The left rear leg of a walking toy is a hollow shell in two halves, and this half faces the body. Taking the torso's flat pad as zero and counting outwards, the drive offers a key of 8.2 x 7.4 mm that ends at 11.5 mm, its long side 26 degrees forward of straight down, with a 2.3 mm screw in its end; the outer half meets this one at 7.5 mm. The outer half has 5 mm bosses for three screws, at 9.5 mm ahead and 54.5 below the hub axis, 0.5 ahead and 56.5 below, and 2 behind and 20 below. The bosses end at 6.5 mm. A 0.95 mm tongue along the inside of its rim, from 60.7 mm below the axis to 8 above it, reaches in to 6.2 mm, and on the hub axis a nest for a 15 mm tube begins at 10.7 mm. The floor is 64 mm below the axis. A child may force the paw with 67 N forwards or backwards, 61 mm below the axis, or press the leg sideways; 100,000 a year.

All force between leg and drive passes through this half: 67 x 61 mm is 4.1 N m on the key. It is moulded in ABS with 2 mm walls.

The socket for the key is about 10 mm deep, in a 15 mm tube that runs on past the parting. Over that depth the key's edges press with roughly 20 MPa, which ABS bears. A shallow socket in the 2 mm skin alone would be crushed. Crossed ribs of 1.4 mm tie the tube to the shell. Its end is closed by a 1.6 mm floor, through which the hub screw pulls the leg onto the key.

A ring 24 mm across stands out toward the torso and stops 0.4 mm from the pad. It runs free in walking, and leans on the pad when the leg is pressed sideways, which spares the key.

Three wells take the closing screws from this side, so their heads are hidden from view.

The model, in CadQuery:

```python
"""Left hindleg inner. The origin lies on the hub axis in the parting plane, 7.5 mm out from the torso's pad; x points away from the torso, y to the rear and z up.
PAD_X, LEG_X and KEY_END count from the toy's middle plane, which lies 31 mm inside the pad."""

from math import acos, atan2, cos, degrees, dist, hypot, pi, radians, sin, tan
import cadquery as cq


def bearing(start, end):
    return degrees(atan2(end[1] - start[1], end[0] - start[0]))


WALL, THIN, RIB = 2, 1.6, 1.4  # shells; the tube's floor and the thrust ring's wall; ribs
LIP = 1.3  # height of the tongue that locates two shells
DRAFT, PLAY, SEAM = 0.7, 0.1, 0.05  # degrees; room a side in a fit; each half's share of the room between tongue and rebate
GROOVE_W, GROOVE_DEEP = 0.6, 0.25
CLEAR_D = 2.6
BOSS_D = 5
WELL_D = 5.2
POST_D = 7.6
WELL_FLOOR, NEST = 1.4, 1  # under a screw's head; how far a boss enters its post
HINDLEG = ((-70, -15, 6, 9, 12.5, 0.22), (-58, -18, 6, 10.5, 15.5, 0.22), (-47, -12, 9, 9, 13, 0.18), (-38, -5, 14, 7.5, 12, 0.15), (-28, -11, 17, 7, 13, 0.15),
           (-14, -18.5, 20, 6.5, 16, 0.2), (2, -18.5, 20, 6.4, 14, 0.22), (15, -12, 12.5, 6, 9.5, 0.18), (22, 0))
PAD_X = 31
CRANK = (0, 70)
HIP = (60, 66)
ROCKER = 23
LEG_X, SOLE = 38.5, -63.9
LEG_SCREWS = ((-9.5, -54.5), (-0.5, -56.5), (2, -20))
TOE = -13.5
TOE_BEVEL = 50
LEG_GROOVE = (-39, -12)  # height, slant
KEY = (8.2, 7.4)
KEY_END = 42.5
KEY_TUBE_D = 15
THRUST_D, THRUST_GAP = 24, 0.4  # a leg that is forced sideways leans on the torso's pad with this ring
ROCKER_REST = bearing(HIP, CRANK) + degrees(acos(ROCKER / dist(CRANK, HIP)))
SLOPE = tan(radians(DRAFT))


def smooth(knots, rows):
    """The natural cubic spline through rows of numbers, as a function of the distance along them."""
    steps = [b - a for a, b in zip(knots, knots[1:])]
    bends = [[0.0] * len(rows[0]) for _ in rows]
    for _ in range(25):
        for i, (g, h) in enumerate(zip(steps, steps[1:]), 1):
            bends[i] = [(6 * ((c - b) / h - (b - a) / g) - g * p - h * q) / (2 * (g + h)) for a, b, c, p, q in zip(*rows[i - 1:i + 2], bends[i - 1], bends[i + 1])]

    def row(s):
        i = min(max(sum(k <= s for k in knots) - 1, 0), len(steps) - 1)
        t = (s - knots[i]) / steps[i]
        return [a * (1 - t) + b * t + steps[i] ** 2 / 6 * (p * ((1 - t) ** 3 - 1 + t) + q * (t ** 3 - t)) for a, b, p, q in zip(*rows[i:i + 2], *bends[i:i + 2])]
    return row


def ring(points):
    return cq.Wire.assembleEdges([cq.Edge.makeSpline(points, periodic=True, parameters=list(range(len(points) + 1)))])


def leg_skin(inset, sections=28, points=20):
    """A smooth solid lofted through the leg's sections, or what lies inset mm under its surface."""
    table = [(r[0], (r[1] + r[2]) / 2, (r[2] - r[1]) / 2, (r[4] - r[3]) / 2, (r[4] + r[3]) / 2, r[5]) if len(r) > 2 else (*r, 0, 0, 0, 0) for r in HINDLEG]
    past_tip = [(a, b, -c, -d, -e, f) for a, b, c, d, e, f in table[-2::-1]]
    table, knots = table + past_tip, [0]
    for a, b in zip(table, table[1:]):
        knots.append(knots[-1] + hypot(b[0] - a[0], (b[2] + b[4] - a[2] - a[4]) / 2))
    row, last = smooth(knots, table), knots[len(HINDLEG) - 1] - 1

    def point(s, turn):
        at, middle, high, offset, wide, full = row(s)
        u, v = cos(turn) * (1 + full * sin(turn) ** 2), sin(turn) * (1 + full * cos(turn) ** 2)
        return cq.Vector(wide * v + offset * v * v, middle + high * u, at)

    wires = []
    for i in range(sections):
        s, outline = last * i / (sections - 1), []
        for turn in (2 * pi * (j / points - 0.15) for j in range(points)):
            inward = (point(s, turn + 0.01) - point(s, turn - 0.01)).cross(point(s + 0.1, turn) - point(s - 0.1, turn)).normalized()
            outline.append(point(s, turn) + inward * inset)
        if i in (0, sections - 1):
            level = sum(p.z for p in outline) / points
            outline = [cq.Vector(p.x, p.y, level) for p in outline]
        wires.append(ring(outline))
    return cq.Workplane(obj=cq.Solid.makeLoft(wires))


def turned(at, *profile):
    """A round feature along x through at; the profile is (diameter, distance along x)."""
    corners = [(0, profile[0][1]), *profile, (0, profile[-1][1])]
    plane = cq.Plane(at, (1, 0, 0), (0, -cos(1), -sin(1)))
    return cq.Workplane(plane).polyline([(h, d / 2) for d, h in corners]).close().revolve(360, (0, 0, 0), (1, 0, 0))


def post(at, d, start, end):
    """A drafted round post, d across at start and growing toward end."""
    return turned(at, (d, start), (d + 2 * SLOPE * abs(end - start), end))


def rib(at, x_dir, width, height, length):
    """A drafted rib that grows from at toward the torso; its width lies along x_dir."""
    grow = 2 * SLOPE * length
    return (
        cq.Workplane(cq.Plane(at, x_dir, (-1, 0, 0)))
        .rect(width, height)
        .workplane(offset=length)
        .rect(width + grow, height + grow)
        .loft(ruled=True)
    )


def well_post(at, length=50):
    """The hollow post that meets a boss and takes its end."""
    return post(at, POST_D, NEST, -length)


def well(at, length=20):
    nest = BOSS_D + 2 * PLAY
    return turned(at, (nest + 0.4, NEST + 0.2), (nest, NEST - 0.3), (nest, 0), (CLEAR_D, 0), (CLEAR_D, -WELL_FLOOR), (WELL_D, -WELL_FLOOR), (WELL_D + 2 * SLOPE * length, -length))


def tilted(pitch, roll):
    """The upward direction, turned about x and then about y."""
    p, r = radians(pitch), radians(roll)
    return cq.Vector(cos(p) * sin(r), -sin(p), cos(p) * cos(r))


def leg_form(inset):
    """The skin above the sole and the toe's bevel, which rise a degree from the parting on that side."""
    toe = tilted(-TOE_BEVEL, 1.5)
    soles = [
        (cq.Vector(0, 0, SOLE + inset), tilted(0, 1)),
        (cq.Vector(0, TOE, SOLE) + toe * inset, toe),
        (cq.Vector(0, 1, SOLE + 1.2 * inset), tilted(40, 1)),  # heel
    ]
    form = leg_skin(inset)
    for origin, normal in soles:
        form = form.cut(cq.Workplane(cq.Plane(origin, normal=normal)).rect(80, 80).extrude(-30))
    return form


core = leg_skin(WALL / 2)
screws = [(-NEST, *p) for p in LEG_SCREWS]
hub = (-LEG_X, 0, 0)

# half of the skin, with the rebate that takes the other half's tongue
rebate = leg_form(WALL / 2 - SEAM).intersect(
    cq.Workplane("XY", origin=(-LIP - 0.2, 0, SOLE + 3)).box(LIP + 1.2, 400, 8.2 - (SOLE + 3), centered=(False, True, False))
)
shell = (
    leg_form(0)
    .intersect(cq.Workplane("YZ").rect(400, 400).extrude(-200))
    .cut(rebate)
    .cut(leg_form(WALL))
)

# the key's tube, the ribs that brace it and the screws' posts
rib_x = -LIP - 0.5
supports = (
    post(hub, KEY_TUBE_D, KEY_END + THIN, 20)
    .union(rib((rib_x, 0, 6), (0, 1, 0), RIB, 38, 15 + rib_x))
    .union(rib((rib_x, 0, 0), (0, 1, 0), 50, RIB, 15 + rib_x))
)
for at in screws:
    supports = supports.union(well_post(at))
shell = shell.union(supports.intersect(core))

face = PAD_X + THRUST_GAP - LEG_X
thrust_ring = (
    post((0, 0, 0), THRUST_D, face, -LIP - 0.5)
    .cut(post((0, 0, 0), THRUST_D - 2 * THIN, 0, face - 1))
    .cut(core)
)
shell = shell.union(thrust_ring)

for at in screws:
    shell = shell.cut(well(at))
rest = radians(ROCKER_REST)
key_socket = rib((KEY_END - LEG_X, 0, 0), (0, cos(rest), sin(rest)), *KEY, KEY_END - 20)
shell = shell.cut(key_socket).cut(turned(hub, (CLEAR_D, KEY_END - 1), (CLEAR_D, KEY_END + 2 * THIN)))

# the groove round the limb
height, slant = LEG_GROOVE
up = tilted(slant, 0)
groove_w = GROOVE_W - PLAY
groove = rib(cq.Vector(2, 0, height) + up * (groove_w / 2), (0, up.z, -up.y), 60, groove_w, 32).cut(leg_skin(GROOVE_DEEP))

result = shell.cut(groove)
```
